- Takes the heat of a drone's processor and gives it to air entering through slots in the belly below. The whole supply rail gives at most 1.8 W.
- Datum: aircraft centre, at the level of its feet's soles, y forward. The plate's underside rests at z = 8.95.
- Processor: 8 x 8 at (0, 16). A soft pad of the same size, 3 W/mK, fills 1.3 mm between it and a surface at z = 9.4.
- A foam ring round a sensor at (6, 0) also presses on the plate.
- Seats lie along x = ±11.6, from y = 0 to 24 on the right and from y = 6.4 to 24 on the left. Pegs, 1.1 across, stand at (±10.9, 14).
- Keep clear of screw bosses, 4.8 across, at (±12.3, 30), and of a metal socket from x = -15.75 to -10.75, y = ±3.75, whose underside is at z = 9.35.
- 20,000 a year; seen through the slots, so it should look dark.

A flat plate does this job, so it is blanked from 5052 aluminium strip in one stroke, tumbled to remove burrs and anodised black. Aluminium carries the heat sideways from the 8 mm chip to the full 24 x 33 mm. The pad costs 0.0013/(3 x 0.000064) = 6.8 K/W, about 12 K at 1.8 W. The step from plate to air costs far more: two faces of 0.00077 m² at some 15 W/m²K in still air make 43 K/W, about 78 K at 1.8 W. The chip would then stand 90 K above the air, which at 35 °C brings it to 125 °C, the usual limit, so its software must slow it down when it gets hot on the ground.

At 0.46 mm thick the top comes to z = 9.41, where the pad ends. That is 0.06 mm higher than the socket's underside, so the plate's rear left corner is cut away round the socket, with at least 0.5 mm to spare.

Two open notches, 1.3 mm wide, take the pegs. Being open at the edge, they tolerate a small error in the pegs' spacing. The front corners have a 3 mm radius because square ones would hit the screw bosses. A 2 mm radius would clear the bosses by only 0.04 mm, less than the 0.1 mm of play at the pegs, so a corner could catch on a boss; 3 mm leaves 0.4 mm.

The model, in build123d:

```python
"""Heat spreader. Its origin is the middle of the blank's underside, which lies at (0, 11.7, 8.95) in the aircraft; pegs and step are given from the aircraft's centre."""

from build123d import *

SPREADER = (24, 33)
SPREADER_Y = 11.7
SPREADER_T = 0.46
SPREADER_PEGS, SPREADER_NOTCH, SPREADER_CORNER = [(10.9, 14), (-10.9, 14)], 1.3, 3  # the corners clear the screw bosses, even with the play at the pegs
SPREADER_STEP = (-10.2, 4.6)  # its rear left corner is cut away round the charging socket


def spreader_outline():
    """Corners of the blank, each with its radius."""
    x, y, r = SPREADER[0] / 2, SPREADER[1] / 2, SPREADER_NOTCH / 2
    peg_x, peg_y, step_x, step_y = SPREADER_PEGS[0][0], SPREADER_PEGS[0][1] - SPREADER_Y, SPREADER_STEP[0], SPREADER_STEP[1] - SPREADER_Y
    side = [(x, peg_y - r, 0.3), (peg_x - r, peg_y - r, r - 0.05), (peg_x - r, peg_y + r, r - 0.05), (x, peg_y + r, 0.3), (x, y, SPREADER_CORNER)]
    return [(x, -y, SPREADER_CORNER), *side, *[(-u, v, corner) for u, v, corner in side[::-1]], (-x, step_y, 0.6), (step_x, step_y, 0.6), (step_x, -y, 0.6)]


with BuildPart() as spreader:
    with BuildSketch() as blank:
        Polygon(*[corner[:2] for corner in spreader_outline()], align=None)
        for x, y, radius in spreader_outline():
            fillet(blank.vertices().sort_by_distance((x, y))[0], radius)
    extrude(amount=SPREADER_T)

result = spreader.part
```
